Outer end of an artificial finger for a child; it curls round objects when a cord pulls.
- Datum: the joint's pin axis, with the finger pointing forward.
- Finger segment behind it: tongue 5.0 wide, radius 5.5, flat top 4.9 above the axis, bore 5.2. Its shoulders stand 4.8 behind the axis. A band hook on the tongue, 3 wide, has its front face 4.5 ahead, from 4.9 to 7 above. The segment stops a flat underside, 6 below the axis, at 80°.
- Pin, from its head's outer face: head 6.2 × 4 × 1.1; shank 4.8, flatted to 4; neck 4.2 from 8.9; sprung barb with its shoulder at 10.7; end at 11.6. It must not turn in this piece.
- Opening band: section about 1 × 1, from the segment's hook.
- Cord: 0.9 thick, arrives 4 below the axis and ends here; 25 N, peak 57 N.
- Gel sleeve: stretches over a body about 11 × 13, from 7 ahead; closed about 42 ahead.
- 200 a year.

A fork on the segment's tongue, with a place to tie the cord, is what the interfaces ask for. I print it in PLA, lying on its flat back so that the bent end rises from the bed. The back's rounded corners leave a flat only 4.2 mm wide, which the slot takes away at the fork, and the end rises at only about 35°. So the cheeks and the bent end need support from the bed.

The body is 11 mm wide and 13 high, to fill the sleeve. It runs straight for 18 mm, then bends down to its end at 36 mm, so the pad faces what is held. The slot is 5.6 mm wide, which leaves cheeks of 2.7. One cheek has the recess that keys the pin's head, the other a narrow land for its barb.

The cord ties to a 3.2 mm square bar across a pocket in the underside. At 57 N over the 5 mm span it sees about 14 MPa. The bar sits deep, 0.4 mm below the pin's level, so the cord keeps its lever in a fist; 1.6 mm of room above lets the cord pass round.

A hook in an oblong groove takes the band. Its square end and the fork's shoulders stop the joint when straight.

CAD program (build123d, mm):

```python
"""Short fingertip."""

import math
from build123d import *

PUSH = 0.2
PLAY = 0.3
CHEEK_R = 6
FORK_SLOT = 5.6
HOOK_W, HOOK_H, HOOK_LIP = 3, 2.1, 0.6
BAND_H = 1
TIP_SEAT = 4.9
TIP_HOOK = (-4.5, -11.5)
HOOK_ROOM = 1.8
FINGER_PIN = dict(d=4.8, neck=4.2, flats=4, head=(6.2, 1.3), split=7.4, prong=0.9, barb=0.9, waist=1.8)
PIN_END_PLAY = 0.15
SHOULDER = 4.8
TIP_W = 11
TIP_TOP = TIP_SEAT + HOOK_H
TIP_STEM = [(7, TIP_W, -6, TIP_TOP), (-18, TIP_W, -6, TIP_TOP)]
TIP_END = [TIP_STEM[-1], (-23, 10.8, -6.5, 3.6), (-28, 10.2, -8.2, 0.1), (-33, 8.8, -9.6, -3.3), (-35.2, 6.6, -9.2, -4.9), (-36, 4, -8.2, -6)]
TIE_POCKET, TIE_BAR_Y, TIE_BAR_Z, TIE_BAR = (-5, -17.5), -12.8, -0.4, 3.2  # the bar lies deep, so that the cord keeps its arm about the pin in a fist
TIE_ROOF = TIE_BAR_Z + TIE_BAR
PIN_STOP = 0.7  # a pin seat with this tail gets a flatted counterbore; this part's is round
BOSS_W = 16.4


def polar(r, angle):
    return r * math.cos(math.radians(angle)), r * math.sin(math.radians(angle))


def rounded(y, width, bottom, top, upper, lower=0, skew=0):
    """A rectangular section with its upper corners, and perhaps its lower ones, rounded."""
    with BuildSketch() as section:
        with Locations((0, (bottom + top) / 2)):
            Rectangle(width, top - bottom)
        fillet(section.vertices().group_by(Axis.Y)[-1], upper)
        if lower:
            fillet(section.vertices().group_by(Axis.Y)[0], lower)
    return Pos(0, y, 0) * Rot(0, 0, -skew) * (Plane.XZ * section.face())


def tab(start, end, width, z):
    """A level strip along y, square at its start and round at its end."""
    r = math.copysign(width / 2, end - start)
    a, b, c, d = (r, start, z), (r, end - r, z), (-r, end - r, z), (-r, start, z)
    return Face(Wire([Edge.make_line(a, b), Edge.make_three_point_arc(b, (0, end, z), c), Edge.make_line(c, d), Edge.make_line(d, a)]))


def hook(span, seat, root):
    """A post for a band. Its lip keeps the band on."""
    stop, end = span
    lip = tab(stop, end + math.copysign(HOOK_LIP, end - stop), HOOK_W, seat + BAND_H + HOOK_LIP)
    with BuildPart() as post:
        extrude(tab(stop, end, HOOK_W, seat - root), root + BAND_H, dir=(0, 0, 1))
        loft([tab(stop, end, HOOK_W, seat + BAND_H), lip], ruled=True)
        extrude(lip, HOOK_H - BAND_H - HOOK_LIP, dir=(0, 0, 1))
    return post.part


def band_groove(span, seat, width, lean=0):
    """The room round a hook."""
    stop, end = span
    way = math.copysign(1, end - stop)
    return Solid.extrude(tab(stop - 3 * way, end + HOOK_ROOM * way, width, seat), (0, *polar(12, 90 - lean)))


def pin_seat(length, pin=FINGER_PIN, lead=3, tail=3):
    """The seat of a snap pin whose head lies at x = 0 and which points to -x: keyed recess, flatted bore, a land for the barb, and its counterbore."""
    width, (head, recess), counterbore = pin["flats"] + PUSH, pin["head"], pin["d"] / 2 + PLAY
    with BuildPart() as seat:
        with BuildSketch(Plane.YZ.offset(lead)):
            RectangleRounded(width, head + PUSH, 0.3)
        extrude(amount=-lead - recess)
        with BuildSketch(Plane.YZ.offset(-recess)):
            Circle((pin["d"] + PUSH) / 2)
            Rectangle(width, head, mode=Mode.INTERSECT)
        extrude(amount=recess - length + (pin["barb"] + pin["waist"] - PLAY if tail else 0))
        if tail:
            with BuildSketch(Plane.YZ.offset(-length)):
                Circle((pin["neck"] + PUSH) / 2)
                Rectangle(width, head, mode=Mode.INTERSECT)
            extrude(amount=pin["barb"] + pin["waist"])
            with BuildSketch(Plane.YZ.offset(-length - tail)):
                Circle(counterbore)
                if tail == PIN_STOP:
                    Rectangle(width, head, mode=Mode.INTERSECT)
            extrude(amount=tail + pin["barb"] + PIN_END_PLAY)
    return seat.part


TURNED = Rot(0, 0, 180)
TIP_PIN = TIP_W + 0.6
TIP_PIN_AT = TURNED * Pos(TIP_W / 2, 0, 0) * Rot(90, 0, 0)


def tip_body(stem, end, longer=0):
    def section(y, width, bottom, top):
        least = min(width, top - bottom)
        return rounded(y - longer * (y < 0), width, bottom, top, min(3.4, 0.45 * least), min(1.8, 0.45 * least))

    with BuildPart() as body:
        loft([section(*row) for row in stem], ruled=True)
        loft([section(*row) for row in end])
    return body.part


stem = TIP_STEM
end = TIP_END
pin_at = TIP_PIN_AT
pin_length = TIP_PIN
longer = 0

with BuildPart() as part:
    add(tip_body(stem, end, longer))
    # Round cheeks. Their shoulders and the hook butt on the segment together when the joint is straight
    with BuildSketch(Plane.YZ):
        Polygon((0, -8), (9, -8), (9, 9), (SHOULDER, 9), (SHOULDER, 0), (0, 0), align=None)
        Circle(CHEEK_R, mode=Mode.SUBTRACT)
    extrude(amount=BOSS_W, both=True, mode=Mode.SUBTRACT)
    # Fork
    with BuildSketch(Plane.YZ):
        Polygon((-7.5, -8), (9, -8), (9, 9), (TIP_HOOK[0], 9), (TIP_HOOK[0], 4), (-7.5, 1), align=None)
    extrude(amount=FORK_SLOT / 2, both=True, mode=Mode.SUBTRACT)
    add(band_groove(TIP_HOOK, TIP_SEAT, FORK_SLOT), mode=Mode.SUBTRACT)
    add(hook(TIP_HOOK, TIP_SEAT, 0.5))
    # Pocket with the bar that the cord is tied to
    extrude(tab(*TIE_POCKET, FORK_SLOT - 0.6, TIE_ROOF), 2 * CHEEK_R, dir=(0, 0, -1), mode=Mode.SUBTRACT)
    with BuildSketch(Plane.YZ):
        with Locations((TIE_BAR_Y, TIE_BAR_Z)):
            RectangleRounded(TIE_BAR, TIE_BAR, 0.8)
    extrude(amount=FORK_SLOT / 2, both=True)
    add(pin_at * pin_seat(pin_length), mode=Mode.SUBTRACT)

result = part.part
```
